- Seals a manifold's stem to the lid of a vacuum chamber and keeps the manifold from twisting. One lies on each face of the lid; the outer one makes the seal.
- Everything is centred on the stem's 12.5 mm shank. The lid has a plain 13 mm hole.
- Each is pressed between the lid and a flat steel disc, 24 mm in diameter.
- The nut has 1 mm pitch and is tightened by hand tool, by feel and by counting turns. Lids may be slightly uneven.
- Working a valve handle twists the manifold with up to 1.4 N m, which must not turn it. A 100 N lean on a handle may make it slip.
- Before the lid is fitted, the gaskets should stay on the stem by themselves.
- Conditions: 1 bar difference, resin splashes and vapour, -20 to +60 °C.
- 40,000 a year, as each product takes two.

The joint has to seal on an ordinary lid and also grip it, so it needs soft rubber with a broad face. Silicone stays flexible at -20 °C, and most cured resin peels off it. A flat ring is cut from sheet with a steel-rule die, which is cheap at 40,000 a year.

At 3 mm thick, a 20% squeeze is 0.6 mm. Two gaskets take 1.2 mm, or 1.2 turns of the nut, so a small error in counting matters little, and the rubber can follow an uneven lid.

The 20 mm outside leaves a band 3.5 mm wide round the 13 mm hole. Even when squeezed, the ring spreads to no more than 22.2 mm and stays under the 24 mm discs.

I estimate 370 N of clamping force. With friction of about 0.39 at a mean radius of 8.4 mm, the outer one grips with 370 × 0.39 × 0.0084 = 1.2 N m. The inner one adds only what friction at the nut passes to the stem, perhaps 0.3 N m. Together they barely cover the 1.4 needed. This is still to be tested.

The 11.5 mm bore stretches 9% over the shank, so the ring stays where it is slid.

The model, in CadQuery:

```python
"""Lid gasket."""

import cadquery as cq

GASKET_D, GASKET_BORE, GASKET_T = 20, 11.5, 3  # 70 Shore A, squeezed 20% by 1.2 turns of the nut; the outer one seals

result = cq.Workplane("XY").circle(GASKET_D / 2).circle(GASKET_BORE / 2).extrude(GASKET_T)
```
